Behind the 2 mm steel front wall of a wafer grinder, the loading door slides between two upright plastic guides, and each guide needs a base on the wall to screw to, with nothing showing outside. Measured from the middle of the guide's 760 mm length, four M5 screws stand on one line at ±110 and ±330 mm; the guide is 11 mm thick, is relieved to fit over the base, must keep 5 mm of plastic under the screw heads, and has the floor of its door groove 13.2 mm inward of the screw line. Each guide has to shift 2.5 mm either way on its base to set the door's play, and carries half of a 3.5 kg door, about 17 N; 80 bases a year are needed.

Two millimetres of wall hold only two and a half pitches of M5, and through-screws would show in front. A steel bar welded behind the wall solves both. Flat bar of 16 x 6 mm only has to be sawn to 760 mm, drilled and tapped.

The 6 mm thickness leaves the guide its 5 mm under the screw heads. A 10 mm screw then has 5 mm of thread in the bar, about six pitches, and stops 1 mm short of the wall.

The width follows from the adjustment. Half the bar plus the shift is 8 + 2.5 = 10.5 mm, so 2.7 mm of plastic remains between the relief and the door's groove. Beside each M5 hole the bar keeps 5.5 mm. It runs the guide's full length, so the soft strip is backed from end to end and stays straight.

The model, in CadQuery:

```python
"""Guide seat."""

import cadquery as cq

SHEET, BEND = 2, 2
SEAT_T = 6
SEAT_W = 16
DOOR_H = 405
DOOR_LIFT = 325
DOOR_EDGE = DOOR_H - 2 * (SHEET + BEND)
GUIDE_L = DOOR_EDGE + DOOR_LIFT + 38

seat = (
    cq.Workplane("XY")
    .box(SEAT_W, GUIDE_L, SEAT_T, centered=(True, True, False))
    .faces(">Z")
    .workplane()
    .rarray(1, 220, 1, 4)
    .hole(5)
)

result = seat
```
